This piece closes the doorway in a binnacle's stand, through which an adjuster reaches magnets once a season; it must shed spray and come off by hand. The stand is a drum of 280 mm outside diameter with a 1.5 mm wall, and the doorway spans 56° by 250 mm, with 12 mm corner radii. Measured from the doorway's centre, two M5 thumb screws with 10 mm collars enter fixed nuts at 32° to each side, at mid-height; raised hoops on the drum end at 37° to each side, and the drum is clear for 150 mm up and down. It lives in salt air near a compass, so it may not be magnetic, and 100 are needed a year.

The doorway has to be lapped on all sides without touching the hoops. I make the cover 72° wide and 270 mm high, which laps 8°, or about 20 mm, at each side and 10 mm at top and bottom. Its edges stop 1° short of the hoops.

It is brass C260 sheet, laser cut flat and rolled to a 140 mm inside radius, so it lies on the drum. At 1 mm thick it is limp enough for two thumb screws to draw it down on a drum that is slightly out of round.

The 5.5 mm holes sit 32° from the centre, about 10 mm in from the side edges and outside the doorway, where the drum wall backs them. The corners have an 8 mm radius, so they do not catch a hand or cloth. There is no gasket: the laps shed spray but are not watertight.

The part in OpenSCAD (millimetres):

```openscad
// Cover, in its place on the drum: the origin is on the drum's axis at its lower edge,
// and the doorway's centre is at z = 174.5, toward +y.

$fn = 96;

SHEET = 1.5;
CLEAR_5 = 5.5; // clearance hole
PEDESTAL_R = 140;
PEDESTAL_H = 342;
PEDESTAL_BEADS = [119, 230];
HATCH_Z = (PEDESTAL_BEADS[0] + PEDESTAL_BEADS[1]) / 2;

// the cover, and the turns of its two screws
COVER_ARC = 72;
COVER_H = 270;
COVER_T = 1;
COVER_ROUND = 8;
COVER_SCREWS = [148, 212];

// A slice across the pedestal's wall, arc degrees wide about +y.
module window(arc, low, high, corner) {
    near = (PEDESTAL_R - 40) / cos(arc / 2);
    far = (PEDESTAL_R + 10) / cos(arc / 2);

    // the rounded corners run along the slice's radial sides
    hull()
        for (side = [-1, 1], z = [low + corner, high - corner])
            rotate(-side * arc / 2)
                translate([-side * corner, near, z])
                    rotate([-90, 0, 0])
                        cylinder(r = corner, h = far - near);
}

module cover() {
    difference() {
        intersection() {
            linear_extrude(PEDESTAL_H)
                difference() {
                    circle(r = PEDESTAL_R + COVER_T, $fn = 720);
                    circle(r = PEDESTAL_R, $fn = 720);
                }
            window(COVER_ARC, HATCH_Z - COVER_H / 2, HATCH_Z + COVER_H / 2, COVER_ROUND);
        }

        // screw holes, drilled radially; turns are counted from aft (-y)
        for (turn = COVER_SCREWS)
            translate([0, 0, HATCH_Z])
                rotate([90, 0, turn])
                    cylinder(d = CLEAR_5, h = PEDESTAL_R + 2 * SHEET);
    }
}

cover();
```
